Two halves close round a hoist's chain wheel and lead the chain in and out. This is the left half, parted in the chain's mid-plane. Places are (back, up) in mm from the wheel's axis.

- Chain: 4 mm wire, links 13.2 wide, alternately flat and upright on the wheel; their middles wander between radii 17.8 and 19.5.
- Load fall: vertical at −19.1, 981 N, 0.3 m/s.
- Slack run: 18° off vertical, leaving at (35.9, −50), sometimes twisted.
- Wheel: 45 × 22, hub 26 × 30.
- Stripper plate, 4 thick, in the mid-plane: corners (−10.5, −50), (27.3, −50), (12.8, −5.3), (−10.5, −9).
- Screws from the right half: M5 at (−4.1, −41), (12.9, −41).
- Housing pocket: radius 32, open below at −50 from −32.9 to 55; 15.1 deep at its crown.
- A 2 mm plate shuts it, with a 25.5 hole round the load fall and another round the slack run. A lever moves 10 below the opening.
- 4,000 a year.

Chain ways that curve round a wheel and change depth are slow to mill, so this half is investment-cast with them in place. Only the joint face is milled and two holes are tapped M5. It is steel because the loaded chain rubs on it.

Flat links run in a narrow slot 7.2 mm deep, upright ones in a broad slot 2.5 mm deep. That leaves 0.6 and 0.5 mm beside them, and both slots allow 0.7 mm beyond the chain's wander. The wheel has 0.8 mm all round, and its hub passes through the wall. At 14.8 mm thick, the half clears the pocket's crown by 0.3 mm.

Round the load fall a 24 mm nose reaches 9.5 mm below the opening, through the plate's hole. A slanting chain then meets the nose's 45° cone and not a sheet edge. The slack run's mouth starts at 12.5 × 19 mm and narrows into the chain's slots over about 10 mm, which turns a twisted link into line.

The part in build123d (millimetres):

```python
"""Left guide. The origin lies on the load fall, 24 above the wheel's axis and 19.1 in front of it; x points right, y back and z up."""

from functools import cache
from math import acos, atan2, copysign, cos, degrees, hypot, pi, radians, sin, sqrt, tan
from build123d import *

def polar(radius, angle, centre=(0, 0)):
    return (centre[0] + radius * cos(radians(angle)), centre[1] + radius * sin(radians(angle)))


def heading(a, b):
    return degrees(atan2(b[1] - a[1], b[0] - a[0]))


def apart(a, b):
    return hypot(b[0] - a[0], b[1] - a[1])


STOCK = 0.5
CAST_R = 1.5
PAD_Z = -74
WIRE, PITCH, LINK_W, POCKETS = 4, 12, 13.2, 5
PITCH_R = hypot(PITCH / sin(pi / 2 / POCKETS), WIRE / cos(pi / 2 / POCKETS)) / 2
FLAT_R, UPRIGHT_R = (sqrt(PITCH_R ** 2 - (span / 2) ** 2) for span in (PITCH + WIRE, PITCH - WIRE))
WHEEL = (UPRIGHT_R, -24)
WHEEL_D = 45
WHEEL_HALF = 11
SLACK_ANGLE = 90 / POCKETS
POCKET_R = 32
POCKET_Y = (-14, 74)
GUIDE_HALF = 15
GUIDE_T = 14.8
GUIDE_SCREWS = [(15, -65), (32, -65)]
LAND_X = 17.5
LAND_Y = (7, 48)
LAND_TOP = -44
STRIPPER_T, WAY_R, GUIDE_PLAY = 4, 0.8, 0.8
NOSE_D, NOSE_Z, FLARE = 24, -83.5, (12, 12.5, 19)  # the load fall's fairlead; length of the slack run's lead-in, and its slots at the mouth
CUT = Mode.SUBTRACT


def axial(centre=(0, 0), x=0):
    """A plane across the shafts, whose normal is +x."""
    return Plane((x, *centre), x_dir=(0, 1, 0), z_dir=(1, 0, 0))


def upright(centre=(0, 0), z=0):
    return Plane((*centre, z))


def turned(profile, at=Plane.XY, mode=Mode.ADD):
    """Revolves (radius, height) corners about the normal of one plane or several. A pair of points is an arc through the first; a third number rounds that corner."""
    with BuildSketch() as half:
        with BuildLine():
            here = profile[0][:2]
            for step in [*profile[1:], profile[0]]:
                if isinstance(step[0], tuple):
                    ThreePointArc(here, *step[:2])
                    here = step[1]
                else:
                    Line(here, step[:2])
                    here = step[:2]
        make_face()
        for corner in profile:
            if len(corner) > 2:
                fillet(half.vertices().sort_by_distance(corner[1] if isinstance(corner[0], tuple) else corner[:2])[0], corner[2])
    solid = revolve(Plane.XZ * half.sketch, Axis.Z, mode=Mode.PRIVATE).solid()
    add([solid.moved(plane.location) for plane in (at if isinstance(at, list) else [at])], mode=mode)


def boss(d, start, end, at=Plane.XY, draft=0, mode=Mode.ADD):
    """A round of diameter d at start, which widens toward end by the draft."""
    turned([(0, start), (d / 2, start), (d / 2 + abs(end - start) * tan(radians(draft)), end), (0, end)], at, mode)


def bore(d, start, end, at=Plane.XY, draft=0):
    boss(d, start, end, at, draft, CUT)


def prism(outline, start, end, at=Plane.XY, mode=Mode.ADD):
    extrude(at.offset(start) * outline, end - start, dir=at.z_dir, mode=mode)


def drafted(outline, start, end, angle, at=Plane.XY, mode=Mode.ADD, edge=0):
    """Prisms that widen toward end by the angle, with their edge at start rounded."""
    foot, forms = Plane(at.offset(start).origin, z_dir=at.z_dir * copysign(1, end - start)), []
    for face in outline.faces():
        with BuildPart() as form:
            prism(face, start, end, at)
            if angle:
                draft(form.faces().filter_by(at, reverse=True), foot, -angle)
            if edge:
                fillet(form.edges().group_by(Axis(foot.origin, foot.z_dir))[0], edge)
        forms.append(form.part)
    add(forms, mode=mode)


def lofted(rows, at=Plane.XY, mode=Mode.ADD, ruled=True):
    loft([(at.offset(height) * outline).face() for height, outline in rows], ruled=ruled, mode=mode)


def rounded(w, h, r, centre=(0, 0)):
    with BuildSketch() as outline:
        with Locations(centre):
            RectangleRounded(w, h, r)
    return outline.sketch


def figure(*corners):
    """A polygon; a third number rounds that corner."""
    with BuildSketch() as outline:
        with BuildLine():
            Polyline([c[:2] for c in corners], close=True)
        make_face()
        for c in corners:
            if len(c) > 2:
                fillet(outline.vertices().sort_by_distance(c[:2])[0], c[2])
    return outline.sketch


def belted(circles, more=0):
    """The outline of a band round (centre, radius) circles, listed anticlockwise."""
    pairs = list(zip(circles, circles[1:] + circles[:1]))
    outward = [heading(a, b) - degrees(acos((ra - rb) / apart(a, b))) for (a, ra), (b, rb) in pairs]
    with BuildSketch() as outline:
        with BuildLine():
            for k, ((a, ra), (b, rb)) in enumerate(pairs):
                wrap = (outward[k] - outward[k - 1]) % 360
                ThreePointArc(*(polar(ra + more, outward[k] - wrap * part, a) for part in (1, 0.5, 0)))
                Line(polar(ra + more, outward[k], a), polar(rb + more, outward[k], b))
        make_face()
    return outline.sketch


def chain_pocket(more=0):
    return belted([(WHEEL, POCKET_R), ((POCKET_Y[0] + 2, PAD_Z - 10), 2), ((POCKET_Y[1] + 2, PAD_Z - 10), 2)], more)


def chain_way(half):
    """A band along the chain: up the load fall, over the wheel and down the slack run. At each pocket both runs move from the flat links' radius out to the pitch circle."""
    with BuildSketch() as band:
        with BuildLine():
            ends = []
            for r in (FLAT_R - half, PITCH_R + half):
                onto, off = polar(r, 180, WHEEL), polar(r, SLACK_ANGLE, WHEEL)
                ends.append((polar(80, -90, onto), polar(80, SLACK_ANGLE - 90, off)))
                Line(ends[-1][0], onto)
                ThreePointArc(onto, polar(r, 90, WHEEL), off)
                Line(off, ends[-1][1])
            for a, b in zip(*ends):
                Line(a, b)
        make_face()
    return band.sketch


SLACK_START = polar((FLAT_R + PITCH_R) / 2, SLACK_ANGLE, WHEEL)
SLACK_MOUTH = Plane((0, *polar((SLACK_START[1] - PAD_Z) / cos(radians(SLACK_ANGLE)), SLACK_ANGLE - 90, SLACK_START)), (1, 0, 0), (0, *polar(1, SLACK_ANGLE + 90)))


def stripper_outline(more=0):
    reach = FLAT_R - LINK_W / 2 - 0.7 + more
    off, low = polar(reach, SLACK_ANGLE, WHEEL), PAD_Z - more
    return figure((WHEEL[0] - reach, low), (off[0] + (off[1] - low) * tan(radians(SLACK_ANGLE)), low), polar(9, SLACK_ANGLE - 90, off), (WHEEL[0] - reach, WHEEL[1] - 9))


def flare_rows():
    """Depth, width and length of a slot of the slack run's lead-in, outside its mouth and at its end."""
    length, *mouth = FLARE
    return [(depth, *(wide + (close - wide) * depth / length for wide, close in zip(mouth, (WIRE, LINK_W)))) for depth in (-length / 3, length)]


@cache
def guide_casting(side):
    """The right (1) or left (-1) half of the chain guide, investment-cast, with stock on its joint face and land."""
    rim, cheek, hub, r = WHEEL_D / 2 + GUIDE_PLAY, WHEEL_HALF + GUIDE_PLAY, 13 + GUIDE_PLAY, NOSE_D / 2
    with BuildPart() as guide:
        drafted(chain_pocket(-GUIDE_PLAY), GUIDE_T, -STOCK, 0, axial(), edge=CAST_R)
        if side > 0:
            prism(rounded(LAND_Y[1] - LAND_Y[0], 2 * (LAND_TOP - PAD_Z), 3, (sum(LAND_Y) / 2, PAD_Z)), GUIDE_T, LAND_X + STOCK, axial())
        split(bisect_by=upright(z=PAD_Z))
        if side > 0:
            outer = guide.faces().filter_by(Axis.X).sort_by(Axis.X)[-2]
            fillet(outer.edges().filter_by_position(Axis.Y, LAND_Y[0] - 1, LAND_Y[1] + 1).filter_by_position(Axis.Z, PAD_Z + 1, LAND_TOP + 1), WAY_R)
        turned([(0, PAD_Z + 1), (r + 1, PAD_Z + 1), (r + 1, PAD_Z), (r, PAD_Z, 0.6), (r, NOSE_Z, 1), (0, NOSE_Z)])
        split(bisect_by=axial(x=-STOCK))
        for outline, depth in ((chain_way(WIRE / 2 + 0.7), LINK_W / 2 + 0.6), (chain_way(LINK_W / 2 + 0.7), WIRE / 2 + 0.5), (stripper_outline(1), STRIPPER_T / 2)):
            drafted(outline, depth, -STOCK, 0, axial(), CUT, WAY_R)
        turned([(0, -STOCK), (rim, -STOCK), (rim, cheek, 1), (hub, cheek), (hub, GUIDE_HALF), (0, GUIDE_HALF)], axial(WHEEL), CUT)
        # A cone leads the taut fall in; the slack run's two slots flare, and turn a twisted link into line
        turned([(0, NOSE_Z), (r - 3, NOSE_Z), (3, NOSE_Z + 6), (0, NOSE_Z + 6)], mode=CUT)
        for s in (1, -1):
            lofted([(depth, rounded(*sizes[::s], WAY_R)) for depth, *sizes in flare_rows()], SLACK_MOUTH, CUT)
        if side < 0:
            mirror(about=Plane.YZ, mode=Mode.REPLACE)
    return guide.part


with BuildPart() as guide:
    add(guide_casting(-1))
    split(bisect_by=axial(), keep=Keep.BOTTOM)
    bore(5, 0, -GUIDE_HALF, [axial(at) for at in GUIDE_SCREWS])

result = guide.part
```
